Design the mounting panel inside a stacker's control box. Positions are sideways from the middle (left is plus) and up from the box's floor, in mm.

- Four M8 screws pass through it and the box's 2 mm front sheet into the mast: ±95 and ±290, at 195.
- Units on M5 screws: computer −32 and 172 at 131; safety controller −182 and −78 at 131; converter 198 and 302 at 153; radio 203 and 297 at 41.
- Circuit board on M3 spacers: −287 and −217, at 123 and 163.
- Two cables come through the front sheet in Ø14 openings: −48 at 105, and 160 at 28.

The units weigh 2.5 kg and give off about 45 W. Nothing behind the panel can be reached. The box is 229 high inside, and cable bushes limit you to ±325. 120 a year.

Nuts behind the panel are out of reach, so every unit screws into a thread in the panel. That sets the thickness: 6 mm takes the full grip of an M5 screw that reaches 5 mm past a unit's flange.

I choose aluminium 5052. It spreads the computer's heat over the whole plate and weighs about 2.1 kg, where steel of the same size would weigh 6. It stays bare, since aluminium needs no paint indoors.

The plate is 630 × 210 mm. It ends at ±315, inside the cable bushes, and leaves about 10 mm above and below in the box. The four Ø9 holes let the M8 screws clamp panel and sheet together against the mast, so the plate also spreads their force over the thin sheet. Two Ø14 holes continue the cable openings. The outline is laser cut, and a jig places the holes.

The part in CadQuery (millimetres):

```python
"""Box panel. x runs sideways from the middle, left is plus; y is the height over the ground, and the box's floor is at y = 1537."""

import cadquery as cq

SIDES = (-1, 1)


def square(half_u, half_v, centre=(0, 0)):
    return [(centre[0] + a * half_u, centre[1] + b * half_v) for a in SIDES for b in SIDES]


SHEAVE_AT = (-88, 1808)
SHEAVE_R = 40
BOX_BOLTS = [(s * y, 1732) for y in (95, 290) for s in SIDES]
PANEL_T = 6
BOARD_AT = (-252, 1680)
BOARD_HOLES = square(35, 20, BOARD_AT)
BOX_UNITS = {
    "Navigation computer": (70, 1668, 190, 96, 62, [(k * 25, -1, 6) for k in range(-3, 4)]),
    "Safety controller": (-130, 1668, 90, 90, 70, [*((k * 16, -1, 6) for k in range(-2, 3)), *((k * 14 - 7, 1, 5) for k in range(-2, 4))]),
    "Converter": (250, 1690, 90, 50, 36, [(-24, -1, 5), (-10, -1, 6), (10, -1, 5), (30, -1, 5), (-36, -1, 5)]),
    "Radio": (250, 1578, 80, 36, 28, [(-20, 1, 6), (20, 1, 4)]),
}
HEIGHT_ENCODER = (160, 1682, 44, 36, 58, [])

BOX_ENTRIES = [(SHEAVE_AT[0] + SHEAVE_R, 1642), (HEIGHT_ENCODER[0], 1565)]


def unit_holes(unit):
    y, z, w = unit[:3]
    return [(y + s * (w / 2 + 7), z) for s in SIDES]


result = (
    cq.Workplane("XY", origin=(-315, 1545, 0))
    .box(630, 210, PANEL_T, centered=False)
    .edges("|Z")
    .fillet(5)
    .copyWorkplane(cq.Workplane("XY", origin=(0, 0, PANEL_T)))
    .pushPoints(BOX_BOLTS)
    .hole(9)
    .pushPoints([h for u in BOX_UNITS.values() for h in unit_holes(u)])
    .hole(5)
    .pushPoints(BOARD_HOLES)
    .hole(3)
    .pushPoints(BOX_ENTRIES)
    .hole(14)
)
```
